Design the gripping end of a gripper's right finger. Datum: inner pivot; x outward, z up, y to the rear, mm.

1. A lever carries it at the datum and a follower at x 18.7, z −3.2. Both are 13 thick about y 0 and turn on 4.5 steel sleeves, 24 long, clamped by M3 screws.
2. Both swing together from 10.6° inward to 49.4° outward of plumb. The follower is 10 wide. From 14 to 26 above its pivot its rear side cranks out to y 15.5; its front rail, beyond y −14, joins it by a bridge from 8.5 to 23 above the pivot.
3. The gripping face takes 1.5 of rubber, whose surface lies 8.7 inward of the pivot and reaches 51.5 down. In front, from y −12 to −7, the rubber runs on up to 45.5 above the pivot. Tips must meet first, though load and play splay the face by 0.9°.
4. Load at the tip: 53 N outward, 11 N down; 159 N outward if the motor stalls.
5. A force film 15 wide lies under the rubber; its two-pin socket, 5.9 x 4.5, sits behind.
6. Dry, linty rooms. Make 150 a year.

Two cheeks, each 5 mm thick, straddle lever and follower with 0.5 mm of play a side, and carry a blade 3.2 mm thick and 38.6 mm wide. The ear's position is turned by 1.5° relative to the blade, so the blade leans in by more than the 0.9° of splay.

It is printed solid in carbon-fibre PPA on the blade's rear edge, with support under the rear cheek, 7.3 mm above the bed, and under the front cheek and its prong, 26.3 mm above it. The layers then lie in the plane of motion, along the bending. The filament is dried first and runs through a hardened nozzle, since the fibres wear brass, and the print is annealed as the filament's maker says. Both cheeks are drilled in line afterwards to hold the sleeves.

Wide open, the follower's crank would strike the rear cheek, so that cheek has a pocket shaped to it. The pocket is the weak place: I estimate a local peak of 18 MPa at 53 N and about 54 MPa at stall, still to be tested. Printed PETG yields at some 45 to 50 MPa, so in PETG a stall could crack this cheek. That is why I chose carbon-fibre PPA, which bears some 100 MPa along its layers, 1.85 times the peak at stall. A sample must hold 159 N before the rest are made. Until then the motor's torque must be capped at half of stall, which leaves 80 N and about 27 MPa. The left fingertip has the same pocket and takes the same grip, so I ask its designer for the same material, and the cap stays on until both fingertips are made of it.

The front cheek rises 45.5 mm above the pivot as a prong. A 3 mm deep pocket behind the blade takes the film's socket, and a hole lets its pins reach the film. Front edges are rounded to 1 mm.

The model, in CadQuery:

```python
"""Right fingertip."""

from math import asin, cos, degrees, radians, sin
import cadquery as cq

FIT = 0.2
PLAY = 0.4
SLEEVE_D = 4.5
LINK = 75
TRAVEL = 60
TOE = 1.5  # each blade leans in by more than play and load splay it, so that the tips pinch cloth
EAR, EAR_R = (18.7, -3.2), 6.5  # the outer pivots, from the inner ones
CHEEK_Y = (7, 12)
REAR_RAIL = (11.5, 15.5)
LINK_WIDTH = 10
CRANK = (14, 26)
BLEND_R = 1
COVE_R = 2.5
PAD_X = -8.7
PAD_T = 1.5
BLADE_T = 3.2
PAD_Y, PAD_TOP, SHOULDER_Z, TIP_Z, PRONG_Z = 19.3, -5.5, -12, -48.4, 45.5
STRIP_X = -3
CROWN_Z = 5.3  # the rear cheek's top runs straight from here to the ear
FILM_TOP = -20
FILM_PORT_Z, FILM_PORT_SUNK = -15.5, 3  # the film's socket behind the blade
SYNC_MODULE = 2.5
SYNC_TEETH = 19
ROOT_X = SYNC_MODULE * SYNC_TEETH / 2
SIDE_PLAY = 0.5
PH2 = (5.9, 4.5, 6, 8)


def polar(r, angle, centre=(0, 0)):
    return (centre[0] + r * cos(radians(angle)), centre[1] + r * sin(radians(angle)))


def toed(x, z):
    """A point of the plumb finger, in the frame of its leaning blade."""
    return polar(z, 90 + TOE, polar(x, TOE))


def across(y):
    """The x-z plane at y; it extrudes toward -y."""
    return cq.Workplane("XZ", origin=(0, y, 0))


def corner(body, x, y, z):
    """The edge whose middle is nearest to a point."""
    return body.edges(cq.selectors.NearestToPointSelector((x, y, z)))


ON_BASE = (True, True, False)
BLADE_X, TIP_EAR = PAD_X + PAD_T, toed(*EAR)
BLADE_BACK = BLADE_X + BLADE_T
TIP_REACH = BLADE_T / 2 + PAD_T - (BLADE_X + BLADE_T / 2) * cos(radians(TOE)) - TIP_Z * sin(radians(TOE))
CLOSED = degrees(asin((TIP_REACH - ROOT_X) / LINK))
FILM_PORT = cq.Workplane("YZ", origin=(BLADE_BACK, 0, FILM_PORT_Z))


def cheek(prong, y, thickness):
    """A fingertip's cheek about the inner pivot, from y toward -y; the front one rises into a prong."""
    throat, saddle = toed(8, -10.6), toed(7.8, 2.8)
    crown = [saddle, toed(3.2, 15.5), (STRIP_X, PRONG_Z), (BLADE_X, PRONG_Z)] if prong else [(BLADE_X, CROWN_Z)]
    body = (
        across(y)
        .moveTo(BLADE_X, TIP_Z + 2)
        .lineTo(BLADE_BACK, TIP_Z + 2)
        .lineTo(*throat)
        .lineTo(*polar(EAR_R, 275, TIP_EAR))
        .threePointArc(polar(EAR_R, 5, TIP_EAR), polar(EAR_R, 95, TIP_EAR))
        .polyline(crown, includeCurrent=True)
        .close()
        .extrude(thickness)
    )
    middle = y - thickness / 2
    body = corner(body, throat[0], middle, throat[1]).fillet(3 if prong else 2)
    if prong:
        body = corner(body, saddle[0], middle, saddle[1]).fillet(3)
        body = corner(body, STRIP_X, middle, PRONG_Z).fillet(2)
    return body


def blade():
    """Its back is blended at the front edge, and by a cove into the front cheek."""
    cove_height = PAD_TOP - COVE_R - BLEND_R - TIP_Z
    cove = (
        cq.Workplane(origin=(BLADE_BACK, -CHEEK_Y[1], TIP_Z))
        .rect(2 * COVE_R, 2 * COVE_R)
        .extrude(cove_height)
        .cut(
            cq.Workplane(origin=(BLADE_BACK + COVE_R, -CHEEK_Y[1] - COVE_R, TIP_Z))
            .circle(COVE_R)
            .extrude(cove_height)
        )
        .intersect(cheek(True, -CHEEK_Y[0], PAD_Y))
    )
    outline = [
        (-PAD_Y, TIP_Z),
        (PAD_Y, TIP_Z),
        (PAD_Y, PAD_TOP),
        (-CHEEK_Y[1], PAD_TOP),
        (-CHEEK_Y[1], PAD_TOP - 0.5),
        (-PAD_Y, SHOULDER_Z),
    ]
    middle = BLADE_X + BLADE_T / 2
    body = cq.Workplane("YZ", origin=(BLADE_X, 0, 0)).polyline(outline).close().extrude(BLADE_T)
    body = corner(body, middle, -PAD_Y, SHOULDER_Z).fillet(5)
    body = corner(body, middle, PAD_Y, PAD_TOP).fillet(1.5)
    body = body.faces(">X").edges("<Y").fillet(BLEND_R)
    tip = across(PAD_Y).center(middle, TIP_Z).circle(BLADE_T / 2).extrude(2 * PAD_Y)
    return body.union(tip).union(cove)


def crank_room():
    """What the open link's crank needs in the rear cheek; about the link's lower pivot."""
    low, bend, high = (CHEEK_Y[0] - FIT, CRANK[0] - 5), (CHEEK_Y[0] + SIDE_PLAY, CRANK[0] - SIDE_PLAY), (REAR_RAIL[1] + SIDE_PLAY, CRANK[1] - SIDE_PLAY)
    half = LINK_WIDTH / 2 + PLAY
    room = (
        cq.Workplane("YZ", origin=(-half, 0, 0))
        .polyline([(0, low[1]), low, bend, high, (0, high[1])])
        .close()
        .extrude(2 * half)
    )
    room = corner(room, 0, *bend).fillet(4)
    return (
        room.edges()
        .filter(lambda e: e.Center().y > CHEEK_Y[0] and e.Center().z < high[1] - 1 and abs(e.Center().x) > 1)
        .fillet(BLEND_R)
    )


def fingertip():
    """The right fingertip about its inner pivot, square to its blade."""
    body = (
        cheek(True, -CHEEK_Y[0], CHEEK_Y[1] - CHEEK_Y[0])
        .union(cheek(False, CHEEK_Y[1], CHEEK_Y[1] + CHEEK_Y[0]))
        .faces("<Y")
        .edges()
        .filter(lambda e: e.Center().x > 0)
        .fillet(BLEND_R)
        .union(blade())
    )
    # fork for lever and link
    body = body.cut(cq.Workplane(origin=(0, 0, -8.6)).box(60, 2 * CHEEK_Y[0], 20, centered=ON_BASE))
    body = body.cut(cq.Workplane(origin=(BLADE_BACK, 0, -20)).box(40, 2 * CHEEK_Y[0], 20, centered=(False, True, False)))
    # the weak place at stall, hence carbon-fibre PPA
    body = body.cut(
        crank_room()
        .rotate((0, 0, 0), (0, 1, 0), -CLOSED - TRAVEL - TOE)
        .translate((TIP_EAR[0], 0, TIP_EAR[1]))
    )
    return (
        body.copyWorkplane(cq.Workplane("ZX", origin=(0, CHEEK_Y[1], 0)))
        .pushPoints([(z, x) for x, z in ((0, 0), TIP_EAR)])
        .cskHole(SLEEVE_D, SLEEVE_D + 0.8, 82)
    )


# pocket of the pressure film's socket, whose pins meet the film's tabs in the hole
result = (
    fingertip()
    .union(FILM_PORT.box(2 * CHEEK_Y[0], 2 * (FILM_PORT_Z - FILM_TOP), FILM_PORT_SUNK, centered=ON_BASE, combine=False))
    .cut(FILM_PORT.box(PH2[0] + FIT, PH2[1] + FIT, FILM_PORT_SUNK, centered=ON_BASE, combine=False))
    .copyWorkplane(FILM_PORT)
    .hole(2 * 1.8)
)
```
